- Carries the ball on which a helicopter's swashplate tilts, and slides with it along the rotor shaft.
- Datum: the ball's centre; z up the shaft.
- Shaft: ground steel, 49.92 mm.
- Ball: aluminium, bore 55 mm, 24 mm wide. The slider must hold it both ways, without tools or loose parts.
- Travel: 8 mm down and 13 mm up, many times a minute. Slider and shaft turn together.
- Free shaft in the middle position: 60 mm below the centre and 75 mm above.
- Side load: up to 500 N.
- No grease, because dust and spray mist would stick to it. -5 to 40 °C.
- 40 a year.

Running dry on steel suggests acetal, turned from bar. The sleeve is 53 mm long, so 500 N sideways gives only 500 / (50 × 53) = 0.2 MPa.

The bore is 50.22 mm, 0.3 mm over the shaft. Acetal moves much more with temperature than steel does, and pressing it into the ball also closes the bore a little. The play has to cover both.

The ball sits on a 55.08 mm seat against a 59 mm shoulder. That 0.08 mm of press is lost after cooling by roughly 17 K, since acetal shrinks faster than aluminium. Below the ball, therefore, the sleeve swells to a 55.8 mm barb. It snaps through the bore during assembly, before the shaft is inside, and then holds the ball whatever the temperature. A tapered end of 54.6 mm starts it.

The model, in CadQuery:

```python
"""Lower slider."""

import cadquery as cq

LOWER_SPHERE = (55, 66, 72)
OUTER_D = 50
SOFT_TIGHT = 0.08
ACETAL_PLAY = 0.22


def barbed_seat(bore):
    """The barb snaps behind the ball, and holds when the cold has shrunk the press away."""
    return [
        ((bore - 0.4) / 2, -17),
        ((bore + 0.8) / 2, -14),
        ((bore + 0.8) / 2, -13),
        ((bore + SOFT_TIGHT) / 2, -12.1),
        ((bore + SOFT_TIGHT) / 2, 12),
    ]


outside = 59 / 2
inside = (OUTER_D + ACETAL_PLAY) / 2
edge = 0.5

result = (
    cq.Workplane("XZ")
    .polyline(
        [
            *barbed_seat(LOWER_SPHERE[0]),
            (outside - edge, 12),
            (outside, 12 + edge),
            (outside, 36 - edge),
            (outside - edge, 36),
            (inside + edge, 36),
            (inside, 36 - edge),
            (inside, -17 + edge),
            (inside + edge, -17),
        ]
    )
    .close()
    .revolve(360, (0, 0), (0, 1))
)
```
